Design the middle shaft of a two-stage spur gearbox that rolls a robot's forearm. Let z = 0 be the face where the first bearing's inner ring sits against the shaft.

- Two taper roller bearings 30204 (20 bore, 15.25 wide) sit face to face, with their inner rings against faces at z 0 and 59.
- The input wheel has a hub 19 long that ends at z 59, a 25.00 bore and a keyway for a key 8 wide and 15 long. It is shrunk on.
- The output wheel has 110 teeth of module 2.5, shift −0.3, thinned by 0.14, from z 6.5 to 38.5. Its axis is 155 away.

Torque is 153 Nm rated and 280 Nm at peak, both ways. The mesh needs at least 0.15 mm of backlash, because neither gear is ground after hardening. Oil bath. 300 a year.

A centre distance of 155 with 110 teeth leaves 14 for the shaft. So few teeth would be undercut, so they get a shift of +0.3, which also matches the wheel's −0.3. Their root circle is only 30 mm, too small for a separate pinion with a bore and key. The teeth are therefore cut on the shaft itself.

They run from z 4 to 40, past the wheel's face at both ends, and are thinned by 0.05, for 0.19 mm of backlash in all. The end of the teeth is the stop for the input wheel. Its seat is 25.05, for the shrink fit, with a key seat 4 deep. That leaves 21 mm of core, where 280 Nm give 154 MPa in shear.

The journals are 20.01 across and 14 long, so they end inside the bearings.

The shaft is turned and hobbed in 16MnCr5 and case hardened, as 280 Nm put 16 kN on the teeth. Only the seats are ground.

The part in build123d (millimetres):

```python
"""Gear shaft 4."""

import math
from collections import namedtuple
from build123d import *

LEAD_IN = 1
SNUG = 0.01  # k6, on a journal
SHRUNK = 0.05
PITCH = {3: 0.5, 4: 0.7, 5: 0.8, 6: 1, 8: 1.25, 10: 1.5, 12: 1.75, 16: 2, 20: 2.5, 24: 3}
CENTRE = (0, 0)
Bore = namedtuple("Bore", "side at d floor top core mouth", defaults=(0, None))  # core: diameter left standing; mouth: level of a seat's lead-in
Flat = namedtuple("Flat", "side box floor top corner turn", defaults=(11, 0))
Holes = namedtuple("Holes", "side at d top depth kind pitch", defaults=("drill", None))  # kind: drill, tap, ream, flat, pin (blind, reamed in a jig)
RUN_OUT_PLAY, QUENCH_GROWTH = 0.04, 0.001  # off each gear's teeth: for run-out and the centres' error, and for a wheel that grows by this share
Gear = namedtuple("Gear", "module teeth shift start end backlash helix", defaults=(0,))


def polar(radius, angle, about=CENTRE):
    return about[0] + radius * math.cos(math.radians(angle)), about[1] + radius * math.sin(math.radians(angle))


def xyz(axis, at, level):
    return {"x": (level, at[0], at[1]), "y": (at[0], level, at[1]), "z": (at[0], at[1], level)}[axis[-1]]


def sense(side):
    return -1 if side[0] == "-" else 1


def corners(points):
    """An outline from its corners (a, b) or (a, b, radius), as the circles that it wraps."""
    circles = []
    for before, here, after in zip([points[-1], *points], points, [*points[1:], points[0]]):
        corner, radius = Vector(*here[:2]), here[2] if len(here) > 2 else 0
        back, on = (Vector(*before[:2]) - corner).normalized(), (Vector(*after[:2]) - corner).normalized()
        turn = on.cross(back).Z
        centre = corner + (back + on) * (radius / abs(turn)) if radius else corner
        circles.append((centre.X, centre.Y, math.copysign(radius, turn)))
    return circles


def box(a0, a1, b0, b1, radius=0):
    return corners([(a0, b0, radius), (a1, b0, radius), (a1, b1, radius), (a0, b1, radius)])


def sketch(outline, place):
    """The face inside a belt of lines and arcs round circles (a, b, radius); a negative radius is a hollow corner."""
    pairs = list(zip(outline, [*outline[1:], outline[0]]))
    normals = [math.degrees(math.atan2(q[1] - p[1], q[0] - p[0]) - math.acos((p[2] - q[2]) / math.dist(p[:2], q[:2]))) for p, q in pairs]
    edges = []
    for (p, q), arrive, leave in zip(pairs, [normals[-1], *normals], normals):
        if p[2]:
            sweep_angle = (leave - arrive) % 360 - (360 if p[2] < 0 else 0)
            edges.append(Edge.make_three_point_arc(*(place(polar(p[2], arrive + sweep_angle * k / 2, p)) for k in range(3))))
        edges.append(Edge.make_line(place(polar(p[2], leave, p)), place(polar(q[2], leave, q))))
    return Face(Wire(edges))


def section(axis, outline, level):
    return sketch(outline, lambda at: xyz(axis, at, level))


def prism(axis, outline, start, end, mode=Mode.ADD):
    return extrude(section(axis, outline, start), abs(end - start), dir=xyz(axis, CENTRE, math.copysign(1, end - start)), mode=mode)


def revolved(axis, profile, at=CENTRE, mode=Mode.ADD):
    """A profile of (radius, level[, corner radius]) turned about an axis."""
    face = sketch(corners(profile), lambda p: xyz(axis, (at[0], at[1] - p[0]), p[1]))
    return revolve(face, Axis(xyz(axis, at, 0), xyz(axis, CENTRE, 1)), mode=mode)


def tap_drill(holes):
    """Diameter and depth of the hole under a thread."""
    pitch = holes.pitch or PITCH[holes.d]
    return holes.d - pitch, holes.depth + 2 * pitch


def reamer_drill(holes):
    return round(holes.d - 0.3, 2), holes.depth + 1


def flat_outline(flat):
    middle = (sum(flat.box[:2]) / 2, sum(flat.box[2:]) / 2)
    return [(*polar(b - middle[1], flat.turn + 90, polar(a - middle[0], flat.turn, middle)), radius) for a, b, radius in box(*flat.box, flat.corner)]


def bore_profile(bore):
    out, wall = sense(bore.side), bore.d / 2
    if bore.mouth is None:
        upper = [(wall, bore.top), (bore.core / 2, bore.top)]
    else:
        upper = [(wall, bore.mouth - out * LEAD_IN), (wall + 2 * LEAD_IN, bore.mouth + out * LEAD_IN), (bore.core / 2, bore.mouth + out * LEAD_IN)]
    return [(bore.core / 2, bore.floor), (wall, bore.floor), *upper]


def hole_profile(holes):
    profile = [(0, holes.top)]
    for d, depth in [(holes.d, holes.depth)] + ([tap_drill(holes)] if holes.kind == "tap" else [reamer_drill(holes)] if holes.kind == "ream" else []):
        profile += [(d / 2, profile[-1][1]), (d / 2, holes.top - sense(holes.side) * depth)]
    return [*profile, (0, profile[-1][1] - sense(holes.side) * 0.3 * holes.d * (holes.kind == "pin"))]


def machine(cuts):
    """Faces and bores first, then the holes."""
    faces = [prism(cut.side, flat_outline(cut), cut.floor, cut.top, Mode.PRIVATE) for cut in cuts if isinstance(cut, Flat)]
    bores = [revolved(cut.side, bore_profile(cut), cut.at, Mode.PRIVATE) for cut in cuts if isinstance(cut, Bore)]
    holes = [revolved(cut.side, hole_profile(cut), at, Mode.PRIVATE) for cut in cuts if isinstance(cut, Holes) for at in cut.at]
    for features in (faces + bores, holes):
        if features:
            add(features, mode=Mode.SUBTRACT)


def stepped(start, steps, edge=0.5, inside=False, sharp=None):
    """A lathe profile (radius, level) from steps of (diameter, end level); edges are chamfered, but for those of one diameter."""
    way, profile = -1 if inside else 1, []
    for k, (d, end) in enumerate(steps):
        proud = [d not in (0, sharp) and (not 0 <= n < len(steps) or way * (d - steps[n][0]) > 2 * edge) for n in (k - 1, k + 1)]
        profile += [(d / 2 - way * edge, start), (d / 2, start + edge)] if proud[0] else [(d / 2, start)]
        profile += [(d / 2, end - edge), (d / 2 - way * edge, end)] if proud[1] else [(d / 2, end)]
        start = end
    return profile


Turned = namedtuple("Turned", "start outside inside", defaults=((),))  # steps of (diameter, end level) along z


def turned(shape, sharp=None):
    bore = stepped(shape.start, shape.inside or [(0, shape.outside[-1][1])], inside=True)
    revolved("z", stepped(shape.start, shape.outside, sharp=sharp) + bore[::-1])


KEYS = {19: (6, 2.5), 24: (8, 3), 25: (8, 3), 32: (10, 3), 40: (12, 3), 110: (16, 4)}  # shaft: key's width, height over the shaft
KEY_SEAT, KEY_PLAY = 4, 0.3


def slant(gear):
    """How much longer a size is round a helical gear than square to its teeth."""
    return 1 / math.cos(math.radians(gear.helix))


def pitch_circle(gear):
    return gear.module * gear.teeth * slant(gear)


def tip(gear):
    return gear.module * (gear.teeth * slant(gear) + 2 + 2 * gear.shift)


def tooth_outline(gear):
    """Involute teeth of 20 degrees, the first on +x."""
    pressure, pitch_radius = math.atan(math.tan(math.radians(20)) * slant(gear)), pitch_circle(gear) / 2
    base, outer = pitch_radius * math.cos(pressure), tip(gear) / 2
    root = tip(gear) / 2 - 2.25 * gear.module
    involute = lambda angle: math.tan(angle) - angle
    thickness = gear.module * (slant(gear) * math.pi / 2 + 2 * gear.shift * math.tan(pressure)) - gear.backlash
    half = lambda r: math.degrees(thickness / 2 / pitch_radius + involute(pressure) - involute(math.acos(min(base / r, 1))))
    foot, step, edges = max(base, root), 360 / gear.teeth, []
    flared = half(foot) + math.degrees(0.12 * (foot - root) / root)
    flank = [foot + (outer - foot) * (k / 5) ** 1.5 for k in range(6)]
    for middle in (k * step for k in range(gear.teeth)):
        for hand in (-1, 1):
            edges.append(Edge.make_spline([Vector(polar(r, middle + hand * half(r))) for r in flank]))
            if foot > root:
                edges.append(Edge.make_line(polar(root, middle + hand * flared), polar(foot, middle + hand * half(foot))))
        edges.append(Edge.make_three_point_arc(*(polar(outer, middle + k * half(outer)) for k in (-1, 0, 1))))
        edges.append(Edge.make_three_point_arc(*(polar(root, middle + a) for a in (flared, step / 2, step - flared))))
    return Wire(edges)


def keyway(shaft, start, end):
    width, height = KEYS[shaft]
    prism("z", box(0, shaft / 2 + height + KEY_PLAY, -width / 2, width / 2), start, end, Mode.SUBTRACT)


def key_seat(shaft, start, end):
    width = KEYS[shaft][0]
    return Flat("+x", (-width / 2, width / 2, start, end), shaft / 2 - KEY_SEAT, shaft / 2 + 1, width / 2 - 0.5)


Bearing = namedtuple("Bearing", "name kind bore outer width grams")
GEAR_BEARING = Bearing("Gear bearing", "taper roller bearing 30204", 20, 47, 15.25, 120)


def wrist_gear(module, teeth, shift, start, end):
    return Gear(module, teeth, shift, start, end, round(RUN_OUT_PLAY + QUENCH_GROWTH * module * teeth * math.tan(math.radians(20)), 2))


JOURNAL, WHEEL_SEAT, SECOND_SEAT, WHEEL_HUB, WHEEL_KEY = 14, 25, 32, 19, 15
SHAFT_4_GEAR = wrist_gear(2.5, 14, 0.3, 4, 40)
SPAN_4, SPAN_5 = 59, 61  # between the bearings
JOURNAL_D = GEAR_BEARING.bore + SNUG
SEAT_D = WHEEL_SEAT + SHRUNK
SHAFT_4 = Turned(-JOURNAL, [(JOURNAL_D, 0), (27, SHAFT_4_GEAR.start), (tip(SHAFT_4_GEAR), SHAFT_4_GEAR.end), (SEAT_D, SPAN_4), (JOURNAL_D, SPAN_4 + JOURNAL)])
WHEEL_ON = {"Gear shaft 4": (WHEEL_SEAT, SPAN_4 - WHEEL_HUB), "First tilt shaft": (WHEEL_SEAT, 0), "Second tilt shaft": (SECOND_SEAT, SPAN_5 - WHEEL_HUB)}  # seat and level
SHAFT_KEY_SEAT = {name: [key_seat(d, level + 2, level + 2 + WHEEL_KEY)] for name, (d, level) in WHEEL_ON.items()}
blank = SHAFT_4
gear = SHAFT_4_GEAR
keyed = None
cuts = SHAFT_KEY_SEAT["Gear shaft 4"]

rim = tip(gear) - 5 * gear.module
with BuildPart() as piece:
    turned(blank._replace(outside=[(rim if d == tip(gear) else d, end) for d, end in blank.outside]), sharp=rim)
    if keyed:
        keyway(keyed, blank.start, blank.outside[-1][1])
    machine(cuts)
    teeth, width = Face(tooth_outline(gear), [Wire.make_circle(rim / 2 - 1)]).moved(Pos(0, 0, gear.start)), gear.end - gear.start
    if gear.helix:
        teeth = teeth.fillet_2d(0.45 * gear.module, teeth.outer_wire().vertices().sort_by_distance((0, 0, gear.start))[:2 * gear.teeth])
        twist = math.degrees(2 * width * math.tan(math.radians(gear.helix)) / pitch_circle(gear))
        add(Solid.extrude_linear_with_rotation(teeth.rotate(Axis.Z, -twist / 2), (0, 0, gear.start), (0, 0, width), twist))
    else:
        extrude(teeth, width, dir=(0, 0, 1))

result = piece.part
```
